- Braces the chest post of a gym machine from the front, on the machine's centreline.
- Datum: floor level below the arch's foot.
- Its foot stands on a plate whose top is 73 mm up. Its other end meets the flat front of the post, 333 mm behind the datum, centred 1040 mm up. The post is 38.1 mm square.
- A tie, also 38.1 mm square, runs back from it to the post, centred 200 mm up.
- An adjustable slider for the thigh rollers, 35 mm square, rises between arch and post to 960 mm, 282 mm behind the datum.
- Load: the user's chest pushes the post forward with 500 N.
- The user's knees pass on either side.
- 300 a year.

One tube with a single 90 degree bend does the job. It rises from the foot plate, turns over the slider and runs level into the post. Its underside is 1021 mm up, 61 mm above the slider's highest point.

I choose 38.1 mm square tube, 3 mm wall, in S355, so that it matches post and tie and their faces meet flush. Suppose it held the 500 N alone, as a cantilever from its foot: that is 484 N·m and about 110 MPa, well under the yield of 355.

The bend radius is 127 mm, 3.3 times the depth, bent on a mandrel. That leaves 840 mm straight below and 206 mm behind for the bender's clamp. Both ends are square and butt on flat faces, so neither needs a mitre. Powder coat goes on after the seat frame is welded.

The part in OpenSCAD (millimetres):

```openscad
// Arch. z = 0 is the foot, on top of its plate and 73 mm above the floor; x runs back to the post.

$fn = 96;
BEND_FN = 240;
CORNER_FN = 48;

WIDE = 38.1;
MID = 50.8;
DEEP = 63.5;
CORNER = 4;
WALL = 3;
SQUARE = [WIDE, WIDE, WALL, CORNER];
BEND_R = 127;  // centre-line radius of all tube bends
PLATE = 6.35;
SOLE = 3;
RAIL_Z = SOLE + PLATE + DEEP / 2;
ARCH_X = 131;
POST_X = 483;
BASE_Z = RAIL_Z + MID / 2 + PLATE;
ARCH_Z = 1040;
ARCH_HEIGHT = ARCH_Z - BASE_Z;
ARCH_REACH = POST_X - ARCH_X - WIDE / 2;

module rounded_rect(depth, width, corner) {
    offset(r = corner, $fn = CORNER_FN)
        square([depth - 2 * corner, width - 2 * corner], center = true);
}

module section_of(section) {
    depth = section[0];
    width = section[1];
    wall = section[2];
    corner = section[3];
    difference() {
        rounded_rect(depth, width, corner);
        rounded_rect(depth - 2 * wall, width - 2 * wall, corner - wall);
    }
}

// the tube's section, set out from the centre of the bend
module bend_section() {
    translate([BEND_R, 0]) section_of(SQUARE);
}

module arch() {
    leg = ARCH_HEIGHT - BEND_R;
    run = ARCH_REACH - BEND_R;

    // drawn flat about the centre of the bend, then stood up
    translate([BEND_R, 0, leg])
        rotate([90, -90, 0])
            union() {
                // upright leg
                translate([-leg, 0, 0])
                    rotate([90, 0, 90])
                        linear_extrude(height = leg) bend_section();

                // bend
                rotate_extrude(angle = 90, $fn = BEND_FN) bend_section();

                // top run, back to the post
                rotate([90, 0, 0])
                    linear_extrude(height = run) bend_section();
            }
}

arch();
```
